Design the wheel that drives our rubber track. The track has a pitch of 50 mm and a band 12 mm thick, with its steel cords 6 mm above the inner face. Each link has a window, 25 mm along the track and 14 mm across. Guide horns stand on both sides of the windows, 16 mm apart.

The shaft gives up to 120 N m and turns at 138 rpm, where the robot should do 1.6 m/s. Its hub has a 56 mm pilot and a flange of 120 mm, with four M8 threads on a 104 mm circle. A 122 mm cap goes on the other side, under the same screws.

Sand and grit get between wheel and track all the time, and nobody will lubricate it. It should be cheap to replace. 120 a year.

Speed gives the number of teeth: 1.6 m/s at 138 rpm is 0.70 m a turn, or 14 links of 50 mm. The cords then run at a radius of 14 × 50 / 2π = 111.4 mm, and the rim under the band at 105.4 mm.

Strength hardly matters. If one tooth took the whole 1,077 N at its tip, it would see about 15 MPa. Wear decides, so the sprocket is cut from 450 HB plate. At 12.7 mm it enters the 14 mm windows with 0.65 mm on each side, and passes between the horns.

The teeth taper from about 18 mm at the rim to 10 mm, with rounded tips, so they enter the 25 mm windows freely. They are 9.6 mm high, less than the band's thickness.

The centre hole is 56.3 mm. Ten 28 mm holes save 0.6 kg and leave 10 mm of rim. Laser cutting makes all this in one pass; the four 9 mm screw holes are drilled in a jig.

The model, in build123d:

```python
"""Sprocket."""

from math import cos, pi, radians, sin
from build123d import *

HEAVY_T = 12.7
CLEAR = {3: 3.4, 4: 4.5, 5: 5.5, 6: 6.6, 8: 9, 10: 11, 12: 13.5}
BAND_T = 12
TRACK_PITCH = 50
SPROCKET_TIP = 115
SPROCKET_TEETH = 14
SPROCKET_PCD = 104
SPROCKET_ROOT = round(SPROCKET_TEETH * TRACK_PITCH / (2 * pi) - BAND_T / 2, 1)
HUB_PILOT = 56
SPROCKET_SCREW = 8
ADD, CUT = Mode.ADD, Mode.SUBTRACT
MIDDLE = ((0, 0),)


def polar(r, angle, about=(0, 0)):
    return about[0] + r * cos(radians(angle)), about[1] + r * sin(radians(angle))


def ring(pcd, count, start=45, about=(0, 0)):
    return [polar(pcd / 2, start + 360 * k / count, about) for k in range(count)]


def pad(sketch, z0, z1, on=Plane.XY, mode=ADD):
    extrude(on.offset(z0) * sketch, z1 - z0, dir=on.z_dir, mode=mode)


def rod(d, z0, z1, spots=MIDDLE, on=Plane.XY, mode=ADD):
    with BuildSketch() as circles:
        with Locations(*spots):
            Circle(d / 2)
    pad(circles.sketch, z0, z1, on, mode)


def holes(d, z0, z1, spots=MIDDLE, on=Plane.XY):
    rod(d, z0, z1, spots, on, CUT)


def rounded(corners):
    """A sketch through corners (x, y) or (x, y, radius)."""
    with BuildSketch() as outline:
        Polygon(*[c[:2] for c in corners], align=None)
        for x, y, r in (c for c in corners if len(c) == 3):
            fillet(outline.vertices().sort_by_distance((x, y, 0))[0], r)
    return outline.sketch


tooth = rounded([(SPROCKET_ROOT - 2, -10), (SPROCKET_TIP, -5, 3), (SPROCKET_TIP, 5, 3), (SPROCKET_ROOT - 2, 10)])
with BuildPart() as sprocket:
    with BuildSketch():
        Circle(SPROCKET_ROOT)
        with PolarLocations(0, SPROCKET_TEETH):
            add(tooth)
    extrude(amount=HEAVY_T)
    holes(28, 0, HEAVY_T, ring(162, 10, 0))
    holes(HUB_PILOT + 0.3, 0, HEAVY_T)
    holes(CLEAR[SPROCKET_SCREW], 0, HEAVY_T, ring(SPROCKET_PCD, 4, 10))

result = sprocket.part
```
